Please design the frame that closes one end of the robot's hull and carries a removable service panel. Take the hull floor's top face and the centre line as datum. The frame stands upright on the floor, under a rim at 312 mm, between two corner walls that close in toward the outside at 45 degrees; at the frame's outer face their inner faces are 130.8 mm each side of centre. All four neighbours are 3 to 5 mm aluminium 5052, and the joint to them must be permanent and watertight.

The panel is 254 x 292 mm, centred 146.5 mm up. It seals on foam and is held by M5 screws from outside: at 118 mm each side at heights 12.5, 160.5 and 280.5, and on the centre line at 12.5 and 280.5. Hands and equipment must pass through the opening. A bumper on the panel can push a middle screw point inward with 190 N. Outdoor use; 400 a year.

The frame has to give the foam a flat seat, hold eight threads and leave the largest opening. I cut it flat from 3 mm 5052, the neighbours' alloy, so that it can be welded to them all round. It is 261.5 x 312 mm and needs no bends. Its foot and sides are welded from inside: the panel's lower edge stands only 0.5 mm above the floor, so a bead outside would hold panel and foam off their seat. Along the slanting walls the frame's square edge leaves a groove for the bead, which opens to 3 mm on the inside.

The opening is 214 x 244 mm with 10 mm corner radii. That leaves about 24 mm of sheet at the sides and below, which puts the screws there near the middle of their strips. Above, 43.5 mm remains.

Sheet of 3 mm is too thin for a lasting M5 thread, so eight 6.4 mm holes take clinch nuts. They are drilled after laser cutting.

A middle screw point lies 12.8 mm from the side weld. On a strip 36 mm wide, 190 N x 12.8 / 54 mm³ gives 45 MPa, which is moderate even for sheet softened by welding.

The part in build123d (millimetres):

```python
"""Hull end. The frame behind a service panel.

Drawn in place at the robot's nose, with -y pointing out of the hull. Heights count from the ground, 115 mm below the hull floor's top face.
"""

from math import sqrt
from build123d import *

X = Vector(1, 0, 0)
Y = Vector(0, 1, 0)
SIDES = (1, -1)  # left, right
CLINCH_HOLE = {4: 5.4, 5: 6.4, 6: 8.7}
SHEET = 3
FOAM_GAP = 2
HULL_X = 185
HULL_Y = 340
HULL_CUT = 55
HULL_BOTTOM = 110
HULL_TOP = 430
FLOOR_T = 5
FLOOR_TOP, WALL_TOP = HULL_BOTTOM + FLOOR_T, HULL_TOP - SHEET
END_Y = HULL_Y - SHEET - FOAM_GAP
PANEL_Z = 261.5
PANEL_OPENING = (214, 244)
PANEL_SCREWS = [(s * 118, z) for s in SIDES for z in (-134, 14, 134)] + [(0, e * 134) for e in SIDES]  # all clear of the bumper


def facing(point, normal, x_dir=None):
    """A place on a face, with z pointing out of it."""
    return Plane(origin=point, z_dir=normal, x_dir=x_dir).location


def lifted(places, by):
    return [place * Pos(0, 0, by) for place in places]


def within(frames, places):
    return [frame * place for frame in (frames if isinstance(frames, list) else [frames]) for place in places]


def block(xs, ys, zs, mode=Mode.ADD):
    with Locations([(sum(xs) / 2, sum(ys) / 2, sum(zs) / 2)]):
        Box(abs(xs[1] - xs[0]), abs(ys[1] - ys[0]), abs(zs[1] - zs[0]), mode=mode)


def bosses(places, d, height, mode=Mode.ADD):
    with Locations(*places):
        Cylinder(d / 2, height, align=(Align.CENTER, Align.CENTER, Align.MIN), mode=mode)


def holes(places, d, depth):
    bosses(lifted(places, -depth), d, depth, Mode.SUBTRACT)


END_FACE = facing((0, -END_Y, PANEL_Z), -Y, X)
PANEL_HOLES = [Pos(*spot) for spot in PANEL_SCREWS]

x = HULL_X - HULL_CUT + HULL_Y - END_Y - SHEET * sqrt(2)
with BuildPart() as frame:
    block((-x, x), (-END_Y, SHEET - END_Y), (FLOOR_TOP, WALL_TOP))
    with BuildSketch(Plane(END_FACE)):
        RectangleRounded(*PANEL_OPENING, 10)
    extrude(amount=-SHEET, mode=Mode.SUBTRACT)
    holes(within(END_FACE, PANEL_HOLES), CLINCH_HOLE[5], SHEET)

result = frame.part
```
